The last gear of a toy car's drive also has to carry the wheel. Heights are along the shaft from the gearbox's joint face, positive outward.

A 10-tooth pinion drives it, module 0.5, +0.25 shift, 11 mm away, between 5 and 7.8 mm. This stage reduces 3.4 to 1. The outer bearing is a 5.63 mm bore from 8.1 to 10.3 mm. The inner bearing tapers from 3.97 mm at −1.7 to 3.81 mm at −9.5. Between them a free gear turns on the shaft from −1.6 to 5.4 mm, with a bore of 3.97 to 4.12 mm.

The wheel fits a 5.4 mm shaft with flats 3.7 mm apart, seats at 19.5 mm, and is kept on by a 1.7 mm tapping screw that enters 7.5 mm. Its bore starts at height 12.3 mm, 5.31 mm wide and 3.61 mm across the flats, and narrows outward by 0.6° a side. It brings 4.4 N at height 25.75 mm and 0.08 N m at stall. Yearly need: 40,000.

Gear, spindle and wheel shaft become one acetal moulding, so no joint between them has to carry the torque.

The ratio gives 34 teeth, with −0.25 shift to keep the 11 mm centres. The tooth force at stall is 80 / 8.5 = 9.4 N. The tooth is 0.79 mm thick at its root, 1.1 mm below the tip. With all the force at the tip, the 2.3 mm face sees 6 × 9.4 × 1.1 / (2.3 × 0.79²) = 43 MPa. Acetal yields at about 65 MPa, 1.5 times as much, but it is sensitive to notches. Left sharp, at about 0.02 mm, the root corners would raise the stress 1.7 times, to 73 MPa. A radius of 0.1 mm holds the rise to 1.35 times, so the tooth sees 58 MPa and survives a stall, by a factor of 1.1. The radius takes up 0.1 of the 0.125 mm under the pinion's tips, so they still pass.

The tool parts at the wheel's outer face, and both ends taper away from it by 0.6° a side. The spindle falls from 4.0 to 3.69 mm, and its bearings follow that taper. The journal starts at 5.48 mm.

The flats begin at 10.7 mm, just outside the bearing. There the wheel bends the shaft with 4.4 × 15 = 66 N mm, about 6 MPa across the flats.

A 1.4 mm pilot, 8.5 mm deep, takes the wheel screw. A 1.8 mm hole, 12 mm deep, cores the other end and thins the section against sinking. Solid material remains between them, where the gear joins the shaft.

CAD program (FreeCAD, mm):

```python
"""Output gear."""

from math import acos, cos, degrees, hypot, pi, radians, sin, tan
import FreeCAD as App
import Part
from FreeCAD import Vector

LEAD_IN = 0.3
WHEEL_PILOT = 1.35
BOX_THICK = 9.5
SHAFT_D = 5.4
SHAFT_FLATS = 3.7
FLATS_FROM = 10.7
SHAFT_END = 19.5
SPINDLE_D = 4
MODULE, BACKLASH, SHIFT = 0.5, 0.08, 0.25
ROOT_R = 0.1  # acetal is sensitive to notches; the pinion's tips clear the root by 0.125
WHEEL_T = 34
OUTPUT_Z = (5.5, 7.8)
DRAFT = tan(radians(0.6))


def disc(z, d, length):
    """Round boss or bore from z, narrowing along its length; a negative length goes down."""
    height = abs(length)
    way = Vector(0, 0, 1 if length > 0 else -1)
    return Part.makeCone(d / 2, d / 2 - height * DRAFT, height, Vector(0, 0, z), way)


def flatted(z, d, flats, length):
    low_y, high_y = flats / 2, flats / 2 - length * DRAFT
    profile = Part.makePolygon([
        Vector(-d, -low_y, z),
        Vector(-d, low_y, z),
        Vector(-d, high_y, z + length),
        Vector(-d, -high_y, z + length),
        Vector(-d, -low_y, z),
    ])
    return disc(z, d, length).common(Part.Face(profile).extrude(Vector(2 * d, 0, 0)))


def polar(r, angle, z):
    return Vector(r * cos(radians(angle)), r * sin(radians(angle)), z)


def involute(angle):
    return tan(angle) - angle


def gear(z, teeth, height, shift=0):
    """Involute teeth of 20 degrees, the first on +x."""
    pitch, alpha = MODULE * teeth / 2, radians(20)
    base, tip, root = pitch * cos(alpha), pitch + MODULE * (1 + shift), pitch - MODULE * (1.25 - shift)
    thick = MODULE * (pi / 2 + 2 * shift * tan(alpha)) - BACKLASH
    flank = [(r, degrees(thick / 2 / pitch + involute(alpha) - involute(acos(base / r)))) for r in (base, 0.6 * base + 0.4 * tip, tip)]
    foot = flank[0][1]
    edges = []
    for k in range(teeth):
        middle = k * 360 / teeth
        rise = [polar(r, middle - a, z) for r, a in flank]
        fall = [polar(r, middle + a, z) for r, a in reversed(flank)]
        root_end = polar(root, middle + foot, z)
        edges += [
            Part.LineSegment(polar(root, middle - foot, z), rise[0]).toShape(),
            Part.Arc(*rise).toShape(),
            Part.LineSegment(rise[-1], fall[0]).toShape(),
            Part.Arc(*fall).toShape(),
            Part.LineSegment(fall[-1], root_end).toShape(),
            Part.LineSegment(root_end, polar(root, middle + 360 / teeth - foot, z)).toShape(),
        ]
    solid = Part.Face(Part.Wire(edges)).extrude(Vector(0, 0, height))
    # the root corners lie nearest the axis
    corners = [
        e for e in solid.Edges
        if abs(e.CenterOfMass.z - z - height / 2) < 0.01
        and hypot(e.CenterOfMass.x, e.CenterOfMass.y) < root + 0.01
    ]
    return solid.makeFillet(ROOT_R, corners)


JOURNAL_D = SHAFT_D + 0.08

low, high = OUTPUT_Z
p = gear(low, WHEEL_T, high - low, -SHIFT)
p = p.multiFuse([
    disc(low, SPINDLE_D, -low - BOX_THICK),
    disc(high, JOURNAL_D, FLATS_FROM - high),
    flatted(FLATS_FROM, SHAFT_D, SHAFT_FLATS, SHAFT_END - FLATS_FROM),
]).removeSplitter()
ends = [
    e for e in p.Edges
    if e.CenterOfMass.z < -BOX_THICK + 0.01 or e.CenterOfMass.z > SHAFT_END - 0.01
]
p = p.makeChamfer(LEAD_IN, ends)
p = p.cut(disc(SHAFT_END, WHEEL_PILOT + 0.05, -8.5))
p = p.cut(disc(-BOX_THICK, 1.8, 12))

result = p
Part.show(result)
```
